A spectrophotometer's wavelength is set by a cam that pushes a lever, and this shaft carries the lever's turn to the diffraction grating. Heights are from the lower bush's underside.

- Two fixed bushes, 8 mm bore, stand at 0 to 8 mm and 11 to 19 mm.
- The lever hangs below: 2 mm thick, 6.00 mm bore, top face at -0.1 mm. It must turn with the shaft without play and stay on.
- The grating's seat sits above, from 19.1 to 25 mm, with an 8 mm bore. It is turned on the shaft to set zero, then locked by its own set screw.
- The grating's glass passes over the shaft at 25 mm.
- The swing is 37°. A return spring twists the shaft with up to 5.2 N × 15.8 mm = 82 N mm.
- An error of 0.01 mm at the lever's end, 33 mm out, shifts the reading by up to 0.5 nm; 2 nm is allowed in all.
- Indoor air, up to 35 °C. 2,000 a year.

Play is the enemy here, since 0.01 mm at the lever's end already costs up to 0.5 nm. The shaft is turned from stainless 303, which needs no plating that would alter the fits. Its journal and spigot are then ground in one holding, so the lever turns true to the bushes.

The journal is 7.96 mm, which leaves 0.04 mm in the bushes, and the return spring keeps it to one side. The spigot is 6.02 mm, a 0.02 mm press in the lever's bore. It can be plain and round because zero is set at the seat, so the lever may go on at any angle.

The spigot is 1.8 mm long in a 2 mm lever. A washer under an M3 screw in the tapped end therefore bears on the lever and backs up the press.

The journal is 24.7 mm long. The lever at its shoulder and the seat leave 0.2 mm of end float over the bushes, and its top stops 0.4 mm below the glass.

CAD program (CadQuery, mm):

```python
"""Grating shaft, upright; z = 0 is the journal's shoulder, 0.1 mm below the lower bush's underside."""

import cadquery as cq

DOWN = (0, 0, -1)

PLATE = 2
BEAM_Z = 95
GRATING = (9.5, 25, 20)
LEG_Z = 62
SEAT_Z = 77
JOURNAL = 7.96
FLANGE_T = 2
FLOAT = 0.1
SPIGOT = 6.02
GRATING_SEAT_Z = SEAT_Z + FLANGE_T + FLOAT
GRATING_LEDGE = BEAM_Z - GRATING[2] / 2 - GRATING_SEAT_Z
PIVOT_L = SEAT_Z - LEG_Z + 2 * (FLANGE_T + FLOAT)
GRATING_SHAFT = (PIVOT_L + GRATING_LEDGE - 0.4, PLATE - 0.2)


def bore(place, d, depth):
    """A hole below a place, with its drill's point."""
    hole = (
        cq.Workplane("XZ")
        .polyline([(0, 0), (0, -depth - 0.3 * d), (d / 2, -depth), (d / 2, 0)])
        .close()
        .revolve(360, (0, 0), (0, 1))
    )
    return cq.Workplane(obj=hole.val().moved(cq.Location(place)))


def shaft(length, below):
    """A journal over a tapped spigot, on which the lever is pressed."""
    spigot = cq.Workplane("XY").circle(SPIGOT / 2).extrude(-below)
    return (
        cq.Workplane("XY")
        .circle(JOURNAL / 2)
        .extrude(length)
        .union(spigot)
        .faces("<Z")
        .edges()
        .chamfer(0.3)
        .cut(bore(cq.Plane((0, 0, -below), (1, 0, 0), DOWN), 3, 8))
    )


result = shaft(*GRATING_SHAFT).faces(">Z").edges().chamfer(0.3)
```
